Holds a soft massage pad on a force sensor. Staff pull the pad off by hand after each client, so the edge it grips sees thousands of changes, plus massage oil. Datum: the sensor's top face, mm.

- Sensor: 49.94 across, four M4 threads 9 deep on a 38 circle, at 0°, 90° and so on.
- The fixed tool body ends at −2.5. A foam ring on it, 67 to 72 across, must be covered and squeezed to 1 mm. Nothing else may touch.
- Pad: silicone, with an inward lip 4.4 thick whose oval opening is 79 × 65 unstretched, long side along y. It may stretch by about 12%. The lip's upper side sits at +12.9.
- A spring blade lies flat at +14, held by two M3 screws at x = ±9, y = 5, entering 7.5.
- Load: 145 N pressing, 89 N sideways.
- 200 a year.

The pad has to grip firmly yet peel off, so I put a groove all round an oval block, 86 × 72. In the groove, 2 mm deep, the lip sits on 82 × 68 and stays stretched by about 4%. To come off it stretches 9 to 11% over the rim, within what it may take. A 0.7 chamfer leads it on. The groove is 4.9 wide, 0.5 more than the lip.

The 72 width just covers the foam ring. The underside is at −1.5, so a recess 50 across and 1.5 deep centres the block on the sensor and leaves 1 mm for the foam.

White acetal is light on the sensor, shrugs off oil and can give the lip a smooth edge. The rim's lower edge at +12.9 is rounded to 0.3 all round, since a square corner there can nick the silicone as the lip is pulled over it. The chamfer leaves the rim 0.4 of upright edge, so the round fits with 0.1 to spare. I mill it from plate, since an undercut all round would need a mould with slides, too dear for 200 a year. The M4 heads sink 4.5 mm, clear of the blade, with 9.5 mm of acetal under them.

The part in FreeCAD (millimetres):

```python
"""Pad bracket. The sensor's top face, from which the brief measures, lies at z = 132.5."""

import math
import FreeCAD as App
import Part
from FreeCAD import Vector

LEAD_IN = 0.5
PITCH = {2: 0.4, 2.5: 0.45, 3: 0.5, 4: 0.7, 5: 0.8, 6: 1, 10: 1.5}
CLEAR = {2: 2.4, 2.5: 2.9, 3: 3.4, 4: 4.5, 5: 5.5, 6: 6.6}
COUNTERBORE = {2: 4.2, 2.5: 5, 3: 6, 4: 7.5, 5: 9}
TOOL_END = 131
BRACKET, BRACKET_END = (86, 72), 146.5
GROOVE_FROM, GROOVE_TO, GROOVE_DEPTH, BARB_LEAD = 140.5, 145.4, 2, 0.7  # the pad's lip hangs clear of the groove's lower side
BARB_ROUND = 0.3  # on the barb's lower edge, over which the pad's lip is pulled off
CELL_D = 50
CELL_PCD = 38
CELL_PILOT = 1.5
BRACKET_SCREW = (4, 16)
BRACKET_SCREW_SUNK = 4.5
BLADE_T = 0.5
BLADE_SCREW = (3, 8)
BLADE_SCREW_AT = (9, 5)


def evenly(count, start=0):
    return [start + 360 * k / count for k in range(count)]


def circle_of(pcd, turns, z):
    return [Vector(pcd / 2 * math.cos(math.radians(turn)), pcd / 2 * math.sin(math.radians(turn)), z) for turn in turns]


def drill(shape, d, depth, places):
    """Cuts holes down from their mouths."""
    for place in places:
        shape = shape.cut(Part.makeCylinder(d / 2, depth, place - Vector(0, 0, depth)))
    return shape


def tap(shape, d, engaged, places):
    """A blind thread, one and a half pitches deeper than its screw goes."""
    depth = round(engaged + 1.5 * PITCH[d] + 0.3, 1)
    shape = drill(shape, d, depth, places)
    return drill(shape, d - PITCH[d], depth + 2 * PITCH[d], places)


def turn(points):
    """Revolves an (r, z) outline about z."""
    outline = Part.makePolygon([Vector(r, 0, z) for r, z in points + points[:1]])
    return Part.Face(outline).revolve(Vector(0, 0, 0), Vector(0, 0, 1), 360)


def stadium(size, z, less=0):
    r = size[1] / 2 - less
    y = (size[0] - size[1]) / 2
    a, b, c, d = Vector(r, -y, z), Vector(r, y, z), Vector(-r, y, z), Vector(-r, -y, z)
    return Part.Face(Part.Wire([
        Part.LineSegment(a, b).toShape(),
        Part.Arc(b, Vector(0, y + r, z), c).toShape(),
        Part.LineSegment(c, d).toShape(),
        Part.Arc(d, Vector(0, -y - r, z), a).toShape(),
    ]))


def blade_places(z):
    return [Vector(x * BLADE_SCREW_AT[0], BLADE_SCREW_AT[1], z) for x in (1, -1)]


CELL_TOP = TOOL_END + CELL_PILOT


def cell_places(z):
    return circle_of(CELL_PCD, evenly(4), z)


def edges_at(shape, z):
    return [e for e in shape.Edges if all(abs(v.Z - z) < 1e-4 for v in e.Vertexes)]


def barbed_oval(top, groove):
    """An oval with a groove all round, and above it a barb for the pad's lip, chamfered on top and rounded below."""
    layers = []
    for deep, z0, z1 in ((0, TOOL_END, GROOVE_FROM), (groove, GROOVE_FROM, GROOVE_TO), (0, GROOVE_TO, top)):
        layers.append(stadium(BRACKET, z0, deep).extrude(Vector(0, 0, z1 - z0)))
    oval = layers[0].fuse(layers[1]).fuse(layers[2]).removeSplitter()
    oval = oval.makeChamfer(BARB_LEAD, edges_at(oval, top))
    # the barb's outer edge, not the one at the groove's floor
    barb = [e for e in edges_at(oval, GROOVE_TO) if all(abs(v.X) > BRACKET[1] / 2 - groove / 2 for v in e.Vertexes)]
    return oval.makeFillet(BARB_ROUND, barb)


bracket = barbed_oval(BRACKET_END, GROOVE_DEPTH)
bracket = bracket.cut(turn([(0, TOOL_END), (CELL_D / 2 + LEAD_IN, TOOL_END), (CELL_D / 2, TOOL_END + LEAD_IN), (CELL_D / 2, CELL_TOP), (0, CELL_TOP)]))
bracket = tap(bracket, BLADE_SCREW[0], BLADE_SCREW[1] - BLADE_T, blade_places(BRACKET_END))
bracket = drill(bracket, COUNTERBORE[BRACKET_SCREW[0]], BRACKET_SCREW_SUNK, cell_places(BRACKET_END))
bracket = drill(bracket, CLEAR[BRACKET_SCREW[0]], BRACKET_END - CELL_TOP, cell_places(BRACKET_END))

result = bracket
Part.show(result)
```
